Please design the left hand of a tin astronaut about 210 mm tall. It is a fixed, relaxed hand in a thick glove and holds nothing.

It sits in the end of a sheet-metal cuff that closes round it in two halves. Take the middle of the cuff's outer end face as datum, with z pointing up into the arm. The end wall is 0.22 thick and has an oval hole, 12 across in x and 14 in y. Where the halves lap, from y = −0.2 to 1.6 on both sides of the hole, the wall is 0.52 thick and stands 0.3 out from the datum face. Inside, the cuff is about 17 across. The hand must not turn in the hole or rattle. The fingers curl toward −x and the thumb lies toward −y.

People will lift the figure by this hand, so allow a 5 N pull along z. Indoor use, 20,000 a year.

Rubber suits a thick glove, and a pressed moulding gives palm, fingers and fixing in one piece.

The fixing is a groove. An oval wrist of 12.4 by 14.4 mm sits in the cuff's hole, and the closing cuff squeezes it by 0.2 mm all round, so that the hand neither turns nor rattles. With 0.1 mm to spare all round instead, the hand could shift by 0.1 mm, and turn nearly 6 degrees each way before the oval stops it. The groove is 0.42 mm wide for the 0.22 mm wall; at the lap, where the wall is 0.52 mm thick, the rubber gives by 0.1 mm. Above it a round flange, 15.6 mm across and 2 mm thick, stays inside the cuff. It overlaps the hole by 1.8 mm in x but only 0.8 mm in y, so the 5 N pull must be tried on samples.

The palm begins wider than the hole and covers its edge, then flattens toward the knuckles. Four fingers, 4 mm thick, bend on an 8 mm radius through 62 to 72 degrees; the unequal curl looks relaxed. The thumb is 4.6 mm thick and lies close to the palm, so nothing thin sticks out to tear.

CAD program (CadQuery, mm):

```python
"""Left glove."""

import math
import cadquery as cq

TIN = 0.22
CUFF_HOLE = (6, 7)  # half axes: oval, so that the glove can't turn
PALM = [(-0.1, 0, 7, 7.6), (-3.5, 0, 6.4, 7.8), (-7.5, 0.2, 5, 8.2), (-10.5, 0.3, 3.6, 8), (-12, 0.4, 2.4, 7)]  # z, middle x, half thickness, half width
KNUCKLE, CURL_R, FINGER_R = (0.9, -10.5), 8, 2
FINGERS = [(-5.2, 66), (-1.8, 72), (1.6, 70), (5, 62)]  # y, degrees of curl
THUMB = ((-0.1, -4.6, -3.5), (-1.2, -8, -11.5), 2.3)
GLOVE_FLANGE = (7.8, 2)  # inside the cuff


def polar(radius, degrees, centre=(0, 0)):
    return centre[0] + radius * math.cos(math.radians(degrees)), centre[1] + radius * math.sin(math.radians(degrees))


def make_left_glove():
    """The fingers curl toward -x, the thumb lies toward -y."""
    groove = (PALM[0][0], TIN + 0.1)
    root, tip, radius = cq.Vector(*THUMB[0]), cq.Vector(*THUMB[1]), THUMB[2]
    sections = [
        cq.Workplane("XY", origin=(x, 0, z)).ellipse(thick, wide).val()
        for z, x, thick, wide in PALM
    ]
    glove = cq.Workplane(obj=cq.Solid.makeLoft(sections))
    # the wrist, which the cuff's hole squeezes by 0.2 all round
    wrist = (
        cq.Workplane("XY", origin=(0, 0, groove[0]))
        .ellipse(CUFF_HOLE[0] + 0.2, CUFF_HOLE[1] + 0.2)
        .extrude(groove[1] - groove[0])
    )
    flange = cq.Workplane("XY", origin=(0, 0, groove[1])).circle(GLOVE_FLANGE[0]).extrude(GLOVE_FLANGE[1])
    glove = glove.union(wrist).union(flange)
    for y, angle in FINGERS:
        finger = (
            cq.Workplane("XY", origin=(KNUCKLE[0], y, KNUCKLE[1]))
            .circle(FINGER_R)
            .revolve(angle, (-CURL_R, 0, 0), (-CURL_R, 1, 0))
        )
        glove = glove.union(finger)
        for turn in (0, -angle):
            x, z = polar(CURL_R, turn, (KNUCKLE[0] - CURL_R, KNUCKLE[1]))
            glove = glove.union(cq.Workplane("XY", origin=(x, y, z)).sphere(FINGER_R + 0.08))
    thumb = cq.Workplane(cq.Plane(origin=root, normal=tip - root)).circle(radius).extrude((tip - root).Length)
    thumb_tip = cq.Workplane("XY", origin=THUMB[1]).sphere(radius + 0.08)
    return glove.union(thumb).union(thumb_tip)


result = make_left_glove()
```
